The track of a palletizing robot stands on a welded steel frame, and this member ties two neighbouring posts together near the floor so that the frame does not rack lengthways. The posts are 150 mm square tubes with 9 mm corner radii, 1,520 mm apart face to face, and the member's middle lies 150 mm above the floor. A rail joins the tops of the posts, with its middle 414 mm above the floor. When the carriage hits its end stop, 33 kN goes along the track, and one member may have to pass all of it on. The hall is dusty and gets swept. We need 160 a year.

A push along the member and bending at its ends need only a length of tube, cut square at 1,520 mm and welded in. I take S235 hollow section, 150 × 100 × 5 mm, because it welds to the posts without preparation and needs no tooling.

The section has about 2,360 mm², so 33 kN straight along it gives 14 MPa. Racking bends it as well. At worst two posts take the whole push on feet that turn freely, and the top rail does not help to hold them upright. Each end of the member then gets 33 kN × 414 mm / 2 = 6.8 kN m, which is 88 MPa on a section modulus of about 78,000 mm³. Together that makes 102 MPa, and S235 yields at 235 MPa. Strength does not set the size. The 150 mm width does: it brings the sides flush with the posts and leaves no step there to catch dirt. The 100 mm height leaves 100 mm under the tube for a broom.

The height also follows from what can be bought: 150 × 100 × 5 mm is a stock size. A height of 120 mm would lower the stress to 82 MPa, but that tube is not a usual stock size, and some 240 m a year do not justify a special rolling.

The flush width has a price. The 5 mm side walls land over the posts' rounded corners, so those two seams have to be filled as flare welds, while the top and bottom seams are plain fillets.

The part in CadQuery (millimetres):

```python
"""Stand brace, drawn about its own middle: z runs along the track, and y is up."""

import cadquery as cq

POST_PITCH = 1670
STAND_TUBE = 150
STAND_BRACE = (STAND_TUBE, 100, 5, POST_PITCH - STAND_TUBE)  # a stock section
width, height, wall, length = STAND_BRACE

outer = (
    cq.Workplane("XY")
    .box(width, height, length)
    .edges("|Z")
    .fillet(1.5 * wall)
)
bore = (
    cq.Workplane("XY")
    .box(width - 2 * wall, height - 2 * wall, length)
    .edges("|Z")
    .fillet(0.5 * wall)
)

result = outer.cut(bore)
```
